One side face of a small satellite needs a panel that closes it and carries two glass-covered solar cells and a sun sensor; two panels are needed a year. Measured from the face's centre line and the rails' feet, the rails leave a gap of ±41.5 mm, the bottom panel's face is at 3.2 mm and the antenna deck starts at 102.2 mm; the seat is 3 mm behind the rails' outer faces, which nothing here may pass, with M2 threads at x = ±31, heights 7.5 and 97.75. The cells, 74 x 38 mm and 0.6 mm high with their pads, are centred at heights 32.5 and 76, with contacts at x = ±10, heights 48.5 and 60. The sensor board, 26 x 5.6 x 0.8 mm, sits at height 6.7 with a 1.3 mm cable from its middle. Launch loads the panel with about 20 N.

Everything on this face must fit into 3 mm of depth. A 1.5 mm plate with the 0.8 mm sensor board on it leaves 0.7 mm below the rails' faces. The plate is thick enough to take a countersink, and at 33 g it is light. I cut it by laser from 6061 sheet, as two a year pay for no tooling, and anodise it.

It measures 82.6 x 98.8 mm, which leaves 0.2 mm to each rail and to the deck. Screw heads must not stand out, so the four holes are countersunk to 4.4 mm. The holes are 2.4 mm wide, which gives the M2 screws some play and leaves a 0.5 mm land under the cone.

Four 3 mm holes lie right behind the cells' contacts, so the leads go straight through and no wire crosses the front. A 3.5 mm hole behind the sensor board does the same for its cable.

CAD program (OpenSCAD, mm):

```openscad
// Left plate.

$fn = 96;

WIDTH = 100;
RAIL = 8.5;
HALF = WIDTH / 2;
RAIL_IN = HALF - RAIL;
PLATE = 1.5;
SEAM = 0.2;
BOTTOM = 3.2;
TOP = 109.5;
DECK_H = 5.8;
DECK_BOARD = 1.2;
DECK_Z = TOP - PLATE - DECK_H;
SIDE_TOP = DECK_Z - SEAM;
SIDE_HALF = RAIL_IN - SEAM;
SINK = 4.4;
PLATE_HOLE = 2.4;
BAR_H = 6.5;
HIGH_BAR = DECK_Z - DECK_BOARD - BAR_H;
SIDE_CELLS = [32.5, 76];
// lead holes behind the cells
CONTACT_U = 10;
CONTACT_V = 16;
CONTACT_D = 3;
SIDE_SCREW = 31;
SIDE_SCREW_Z = [7.5, HIGH_BAR + BAR_H / 2];
SENSOR_Z = 6.7;
SENSOR_HOLE = 3.5;

side_contacts = [SIDE_CELLS[0] + CONTACT_V, SIDE_CELLS[1] - CONTACT_V];
eps = 0.01;

// A rectangle between two x and two y.
module span(x0, x1, y0, y1) {
    translate([x0, y0]) square([x1 - x0, y1 - y0]);
}

// A 90 degree countersunk hole through the plate, open at the top.
module countersunk_hole() {
    sink_depth = (SINK - PLATE_HOLE) / 2;
    translate([0, 0, -eps])
        cylinder(d = PLATE_HOLE, h = PLATE + 2 * eps);
    translate([0, 0, PLATE - sink_depth])
        cylinder(r1 = PLATE_HOLE / 2, r2 = SINK / 2 + eps, h = sink_depth + eps);
}

difference() {
    linear_extrude(PLATE)
        difference() {
            span(-SIDE_HALF, SIDE_HALF, BOTTOM, SIDE_TOP);
            for (s = [1, -1], z = side_contacts)
                translate([s * CONTACT_U, z]) circle(d = CONTACT_D);
            translate([0, SENSOR_Z]) circle(d = SENSOR_HOLE);
        }
    for (s = [1, -1], z = SIDE_SCREW_Z)
        translate([s * SIDE_SCREW, z, 0]) countersunk_hole();
}
```
